Two titanium side plates, each 8 mm thick, are welded by one edge under a housing and carry levers between them. The levers are 20 mm thick, and the plates must stay 21 mm apart, also while the welds shrink. One cross piece does this 85 mm below the housing, where both plates have an 8.3 mm hole on its axis; it is welded in from outside. No moving lever comes within 20 mm of that axis. The place is flooded with seawater at up to 61.5 MPa. Four are needed a year.

The gap is what counts: the levers have half a millimetre on each side, and welding pulls plates together. So the stay is a spacer with shoulders. Its body is 14 mm in diameter and exactly 21 mm long, and each shoulder gives the plate a flat ring 2.85 mm wide to seat on, round the 8.3 mm hole. At 7 mm from its axis the body is well clear of the levers.

The ends are 8 mm in diameter, an easy fit in the 8.3 mm holes, and 6 mm long. They stop 2 mm below the plates' outer faces, and that recess takes the weld without a bead standing out.

It is titanium grade 2, which welds well to the plates and forms no galvanic pair with them. The piece is faced and shouldered at both ends on the lathe, from bright bar.

CAD program (OpenSCAD, mm):

```openscad
// Cheek stay. Its shoulders keep the gap between the cheeks as they are welded.

$fn = 96;

CHEEK_GAP = 21;
CHEEK_STAY_D = 14;
CHEEK_STAY_END = 8;
CHEEK_STAY_REACH = 6;

// The outline of a solid of steps, each [diameter, from, to].
function stepped(steps) = [
    [0, steps[0][1]],
    for (step = steps, z = [step[1], step[2]]) [step[0] / 2, z],
    [0, steps[len(steps) - 1][2]]
];

profile = stepped([
    [CHEEK_STAY_END, -CHEEK_STAY_REACH, 0],
    [CHEEK_STAY_D, 0, CHEEK_GAP],
    [CHEEK_STAY_END, CHEEK_GAP, CHEEK_GAP + CHEEK_STAY_REACH]
]);

rotate_extrude() polygon(profile);
```
